Customers bolt their own servo motor to this part, by hand, at the bottom of our table's gearbox. From the motor's face, z = 0, upward:

- Motor: 70 mm pilot, four M5 screws on a 90 mm circle at 45°, 7.2 Nm at peak.
- Clamp collar on the input shaft, turning, 58 mm across, z = 13 to 27. Its screw's head sticks out a little and swings 59.4 mm across. It is already in place when your part goes on. Its screw lies 21 mm off the axis towards -x at z = 20, faces +y, and must be tightened with a 5 mm key once the motor is in.
- Gearbox cover: face at z = 37, 104 mm across, with a 76 mm recess, 3.5 mm deep, and M6 threads, 14 mm deep, on a 92 mm circle at 0°, 90°, 180° and 270°.

Everything must be closed to IP65 afterwards. 300 a year.

The part bridges 37 mm between motor and gearbox, keeps the two on one axis and lets a key in. It is milled from 6061-T6 plate, 130 mm square with 13.5 mm corner cuts, turned on its spigot and anodised black.

The spigot is 75.97 mm and 3 mm high for the cover's recess. The motor's pilot hole is 70.03 mm, 5 mm deep, so the motor slides in by hand. Between them a 66 mm bore passes over the collar with 4 mm all round, and 3.3 mm at its screw's head.

Four M6 screws go up into the cover. Their heads are sunk 19 mm, so a 30 mm screw gets 12 mm of thread. The motor's M5 threads sit between them, 11 mm deep.

The key enters through an 18.5 mm side hole at z = 20, in line with the collar's screw. Its mouth is threaded M20 x 1.5 for a taper plug, which seals without a washer.

The two flat faces have no seal of their own, and bare metal on metal doesn't keep out the water jets of IP65. So both take liquid gasket as they are joined: the cover's face inside the screw holes, which are open from below, and the motor's face round its pilot. We apply the first. The second falls to the customer, so it goes into the mounting instructions.

CAD program (build123d, mm):

```python
"""Motor flange."""

import math
from build123d import *

EDGE = 0.5
FIT = 0.03  # play of a spigot in its pilot bore
METRIC = {4: (0.7, 3.3, 4.5, 8, 7, 3), 5: (0.8, 4.2, 5.5, 9.5, 8.5, 4), 6: (1, 5, 6.6, 11, 10, 5),
          8: (1.25, 6.8, 9, 14, 13, 6), 10: (1.5, 8.5, 11, 17.5, 16, 8)}
FLANGE_T = 37
SCREW_PLUG_TAPER_D = 20  # thread's major diameter, midway along
SCREW_PLUG_TAPER_PITCH = 1.5  # thread pitch
MOTOR_PILOT_D = 70
MOTOR_PILOT_DEPTH = 5
MOTOR_CIRCLE = 90
MOTOR_THREAD = 11
MOTOR_PLAY = 0.03


def circle_of(diameter, count, start=0):
    """Evenly spaced points on a circle."""
    return [(diameter / 2 * math.cos(a), diameter / 2 * math.sin(a)) for a in (math.radians(start + 360 * k / count) for k in range(count))]


PLUG_CHAMFER = 1
PLUG_THREAD = 14
PLUG_CORE = SCREW_PLUG_TAPER_D - SCREW_PLUG_TAPER_PITCH
CLAMP_OFFSET = 21
PLATE_W, PLATE_CORNER = 130, 13.5  # width across the flats, and the cut at each corner
MOTOR_HOLES = circle_of(MOTOR_CIRCLE, 4, 45)
FLANGE_BORE, FLANGE_PLUG_Z, FLANGE_PLUG_REACH = 66, 20, 53  # the flange goes on over the pinned collar
FLANGE_SPIGOT_D = 76
FLANGE_SPIGOT_H = 3
FLANGE_SCREWS = circle_of(92, 4)
FLANGE_SUNK = 19
UP = (Align.CENTER, Align.CENTER, Align.MIN)


def bore(*corners):
    """Half the section of a stepped bore, from the bottom up; a chamfer opens a mouth."""
    points = []
    for k, (d, z, size) in enumerate(corners):
        inward = 1 if k % 2 == 0 else -1
        points += [(d / 2 + size, z), (d / 2, z + inward * size)][::inward] if size else [(d / 2, z)]
    with BuildSketch(Plane.XZ) as sketch:
        with BuildLine():
            Polyline((0, corners[0][1]), *points, (0, corners[-1][1]), close=True)
        make_face()
    return sketch.sketch


def underside(z):
    """The face at this height that looks down."""
    return Plane((0, 0, z), x_dir=(1, 0, 0), z_dir=(0, 0, -1))


def on(face, points):
    """Places on a level face, given by the piece's x and y."""
    return [Plane((x, y, face.origin.Z), x_dir=(1, 0, 0), z_dir=face.z_dir).location for x, y in points]


def drilled(places, diameter, depth):
    return [place * Solid.make_cylinder(diameter / 2, depth, Plane((0, 0, -depth))) for place in places]


def counterbored(places, size, sunk, depth, cbore=None):
    """Clearance holes for socket screws."""
    return drilled(places, METRIC[size][2], depth) + drilled(places, cbore or METRIC[size][3], sunk)


def tapped(places, size, depth):
    """Blind threads, drilled three pitches deeper."""
    return drilled(places, size, depth) + drilled(places, METRIC[size][1], depth + 3 * METRIC[size][0])


def access_hole(mouth, reach):
    """The plugged hole through which a key reaches a pinch screw."""
    funnel = Solid.make_cone(SCREW_PLUG_TAPER_D / 2, SCREW_PLUG_TAPER_D / 2 + PLUG_CHAMFER, PLUG_CHAMFER, mouth.offset(-PLUG_CHAMFER))
    return [funnel] + drilled([mouth.location], SCREW_PLUG_TAPER_D, PLUG_THREAD) + drilled([mouth.location], PLUG_CORE, reach)


def level_edges(part, *heights):
    """The outlines of a piece's level faces at these heights."""
    return [e for z in heights for f in part.faces().filter_by(Plane.XY) if abs(f.center().Z - z) < 1e-6 for e in f.outer_wire().edges()]


def cut_square(width, corner):
    with BuildSketch() as sketch:
        Rectangle(width, width)
        chamfer(sketch.vertices(), corner)
    return sketch.sketch


FLANGE_PLUG = Plane((-CLAMP_OFFSET, PLATE_W / 2, FLANGE_PLUG_Z), z_dir=(0, 1, 0))  # mouth of the key's hole, in the +y side

crown = FLANGE_T + FLANGE_SPIGOT_H
with BuildPart() as flange:
    extrude(cut_square(PLATE_W, PLATE_CORNER), FLANGE_T)  # both faces take liquid gasket as they are joined
    chamfer(level_edges(flange, 0, FLANGE_T), EDGE)
    Cylinder((FLANGE_SPIGOT_D - FIT) / 2, crown, align=UP)
    chamfer(level_edges(flange, crown), EDGE)
    revolve(bore((MOTOR_PILOT_D + MOTOR_PLAY, 0, EDGE), (MOTOR_PILOT_D + MOTOR_PLAY, MOTOR_PILOT_DEPTH, 0),
                 (FLANGE_BORE, MOTOR_PILOT_DEPTH, 0), (FLANGE_BORE, crown, EDGE)), Axis.Z, mode=Mode.SUBTRACT)
    add(counterbored(on(underside(0), FLANGE_SCREWS), 6, FLANGE_SUNK, FLANGE_T), mode=Mode.SUBTRACT)
    add(tapped(on(underside(0), MOTOR_HOLES), 5, MOTOR_THREAD), mode=Mode.SUBTRACT)
    add(access_hole(FLANGE_PLUG, FLANGE_PLUG_REACH), mode=Mode.SUBTRACT)

result = flange.part
```
